Eight of these are needed a year, to close both ends of two box girders and stop a 3.7 t bridge that overruns. One piece should serve all four ends. Sizes run from the middle of the girder's section, u toward the bridge and v up.

- The box is 300 wide and 280 high.
- A bought buffer, 50 mm in diameter with an M10 stud 14 mm long, sits at u = 48, v = 182, on the face toward the girder. The bridge's shock absorber strikes it.
- The bridge arrives at 0.5 m/s with its drive still pushing: 1,060 J, shared by two absorbers with 50 mm of stroke, or 10.6 kN each on average.
- On one girder a cable trough runs over the end on top of the box, from u = -149 to 9.

The buffer stands 42 mm above the box, so the cap grows an ear there instead of carrying a separate bracket. Cap and ear are one plate, laser-cut from 25 mm S355 and welded on.

The ear starts at u = 10, just clear of the trough, and runs to the cap's edge at 150. It rises 100 mm, and its side toward the trough slants to u = 45 at the top. At its root, 10,600 N x 42 mm over 140 x 25² / 6 mm³ gives 31 MPa, which leaves room for a peak well above the average force.

The M10 thread goes right through. The buffer can then be screwed in from either face, and since the plate is flat, the same piece fits front and rear. The 25 mm takes the whole 14 mm stud.

The model, in build123d:

```python
"""Runway cap. Closes the box; its ear carries the buffer that the bridge's shock absorber strikes."""

from build123d import *

RUNWAY_Y = 5000
RUNWAY_Z = 2600  # underside
RUNWAY_W = 300
RUNWAY_H = 280
CAP_T = 25
RUNWAY_MID = RUNWAY_Z + RUNWAY_H / 2
ABSORBER_AT = (4952, 2922)  # y, z
CAP_EAR = (10, 45, 100)  # u of its foot and of its top, height


def plate(outline, t, *holes, windows=(), slots=()):
    """A flat piece about its middle plane. holes: (diameter, places); windows: ((length, width, radius), places); slots: ((length, width), places)."""
    with BuildPart() as part:
        with BuildSketch():
            with BuildLine():
                Polyline(*outline, close=True)
            make_face()
            for size, spots in windows:
                with Locations(*spots):
                    RectangleRounded(*size, mode=Mode.SUBTRACT)
            for (length, width), spots in slots:
                with Locations(*spots):
                    SlotOverall(max(length, width), min(length, width), rotation=90 * (width > length), mode=Mode.SUBTRACT)
        extrude(amount=t / 2, both=True)
        for d, spots in holes:
            if spots:
                with Locations(*spots):
                    Hole(d / 2)
    return part.part


X_BUFFER = (RUNWAY_Y - ABSORBER_AT[0], ABSORBER_AT[1] - RUNWAY_MID)

w, h, top = RUNWAY_W / 2, RUNWAY_H / 2, RUNWAY_H / 2 + CAP_EAR[2]

result = plate([(-w, -h), (w, -h), (w, top), (CAP_EAR[1], top), (CAP_EAR[0], h), (-w, h)], CAP_T, (10, [X_BUFFER]))
```
